- Right-hand side wall of a drone's nose. It joins floor and roof and holds one side of the camera through a soft insert.
- Datum: x forward from the drone's origin, height from the floor's upper face. The wall's screws lie in a plane 13 mm from the centre line.
- Floor: M3 screws from below at x 63.5 and 77.5, reaching in 5.5 mm. Roof: at height 28, M3 from above at x 70, reaching in 4 mm.
- Insert: pushed in from the inside, centred at x 67, height 15, turned 18 degrees, front end up. Its outline is four lobes centred 5.5 mm from the middle: radius 5.5 fore and aft, radius 5 above and below, blended with 3.5 mm radii.
- The insert's flange stands 0.8 mm beyond that outline and is 1 mm thick. Its inner face must lie 10 mm from the centre line.
- It has to stand nose-down landings.
- 2,000 a year.

Screws enter the wall's edges from below and above, so it needs metal that holds a thread in a narrow section. I mill it from 7075-T6, which is strong for its mass.

The top and bottom rails are 5 mm thick. That leaves 1 mm of metal on each side of an M3 thread, slightly less at the mouth where the edge is chamfered. The middle band stands out 0.8 mm further, to 5.8 mm, where the window takes most of the metal away.

The window follows the insert's outline exactly; the fit is left to the soft part. On the inside a seat 0.5 mm deep takes the flange with 0.2 mm of play round it, except at the front. There the window comes to 1.4 mm from the wall's edge, so the seat runs out through the chamfer and the flange bears on 0.7 mm of metal instead of 0.8. The wall's inner face is 10.5 mm from the centre line, so the seat is at 11 and a 1 mm flange ends at 10.

The holes are tapped 6.5 mm deep. The top one and the rear foot's run out into the window. The front and rear edges lean back toward the roof and have chamfers of up to 1.2 mm.

The model, in CadQuery:

```python
"""Right nose frame: x forward from the drone's origin, y up from the floor, z outward from the plane of the screws."""

import math
import cadquery as cq

ARM_T = 5.5
PLATE_T = 2.5
SHORT_POST = 20.0
LONG_POST = SHORT_POST + PLATE_T + ARM_T
M3 = 3.0
M3_PITCH = 0.5
M3_CORE = M3 - M3_PITCH
DRILL_POINT = 118
NOSE_T, NOSE_JOG = 5.0, 0.8  # the middle band stands out from the rails by the jog
FLANGE_SEAT_DEPTH, FLANGE_SEAT_PLAY = 0.5, 0.2  # for the insert's flange, in the inner face
NOSE_BAND = (4.5, 23.5)
NOSE_FRONT = [(81.5, 0, 0), (82.5, 13, 16), (73.5, LONG_POST, 0)]
NOSE_REAR = [(50.5, LONG_POST, 0), (51, 15.5, 25), (60, 0, 0)]
NOSE_CHAMFER = 1.2
NOSE_TOP_SCREW = 70
NOSE_FOOT_SCREWS = (63.5, 77.5)
NOSE_THREAD, NOSE_DRILL = 6.5, 7.5  # the top hole and the rear foot hole run out into the window
CAMERA_X, CAMERA_UP, INSERT_TILT = 67, 15, 18
WIDE_LOBE, NARROW_LOBE, LOBE_BLEND = (5.5, 5.5), (5.5, 5), 3.5  # centre from the middle, radius
INSERT_LIP = 0.8


def rounded(corners):
    """A sketch from corners (x, y, radius)."""
    points = [corner[:2] for corner in corners]
    sketch = cq.Sketch().polygon(points + points[:1])
    for x, y, radius in corners:
        if radius:
            sketch = sketch.reset().vertices(cq.selectors.NearestToPointSelector((x, y, 0))).fillet(radius)
    return sketch.reset()


def tapped_hole(thread, drill):
    """What an M3 tap and its drill take out, from z = 0 downward."""
    point = M3_CORE / 2 / math.tan(math.radians(DRILL_POINT / 2))
    return (
        cq.Workplane("XZ")
        .polyline([(0, 0), (0, -drill - point), (M3_CORE / 2, -drill), (M3_CORE / 2, -thread), (M3 / 2, -thread), (M3 / 2, 0)])
        .close()
        .revolve(360, (0, 0), (0, 1))
    )


def lobes(depth, grow=0.0):
    """The four-lobed shape of the camera insert and of its window, from z = 0 upward."""
    centre = WIDE_LOBE[0]  # the same for both pairs
    wide, narrow = WIDE_LOBE[1] + grow, NARROW_LOBE[1] + grow
    # (x, y) is where a wide lobe meets a narrow one
    shift = (wide**2 - narrow**2) / (2 * centre)
    span = centre - shift
    x = (span + math.sqrt(span**2 - 2 * (shift**2 + centre**2 - wide**2))) / 2
    y = x + shift
    return (
        cq.Workplane("XY")
        .moveTo(x, -y)
        .threePointArc((centre + wide, 0), (x, y))
        .threePointArc((0, centre + narrow), (-x, y))
        .threePointArc((-centre - wide, 0), (-x, -y))
        .threePointArc((0, -centre - narrow), (x, -y))
        .close()
        .extrude(depth)
        .edges("|Z")
        .fillet(LOBE_BLEND - grow)
    )


inner, outer = -NOSE_T / 2, NOSE_T / 2
low, high = NOSE_BAND
part = (
    cq.Workplane("XY", origin=(0, 0, inner))
    .placeSketch(rounded(NOSE_FRONT + NOSE_REAR))
    .extrude(NOSE_T + NOSE_JOG)
    .faces(">Z")
    .edges()
    .chamfer(NOSE_CHAMFER)
    .faces("<Z")
    .edges("not |X")
    .chamfer(NOSE_CHAMFER)
)

for edge, band, way in ((0, low, 1), (LONG_POST, high, -1)):
    rail = (
        cq.Workplane("YZ")
        .polyline([(edge, outer), (band, outer), (band + way * NOSE_JOG, outer + NOSE_JOG), (edge, outer + NOSE_JOG)])
        .close()
        .extrude(2 * CAMERA_X)
    )
    part = part.cut(rail)

for tool in (lobes(NOSE_T + NOSE_JOG), lobes(FLANGE_SEAT_DEPTH, INSERT_LIP + FLANGE_SEAT_PLAY)):
    part = part.cut(tool.rotate((0, 0, 0), (0, 0, 1), INSERT_TILT).translate((CAMERA_X, CAMERA_UP, inner)))

hole = tapped_hole(NOSE_THREAD, NOSE_DRILL)
part = part.cut(hole.rotate((0, 0, 0), (1, 0, 0), -90).translate((NOSE_TOP_SCREW, LONG_POST, 0)))
for x in NOSE_FOOT_SCREWS:
    part = part.cut(hole.rotate((0, 0, 0), (1, 0, 0), 90).translate((x, 0, 0)))

result = part
```
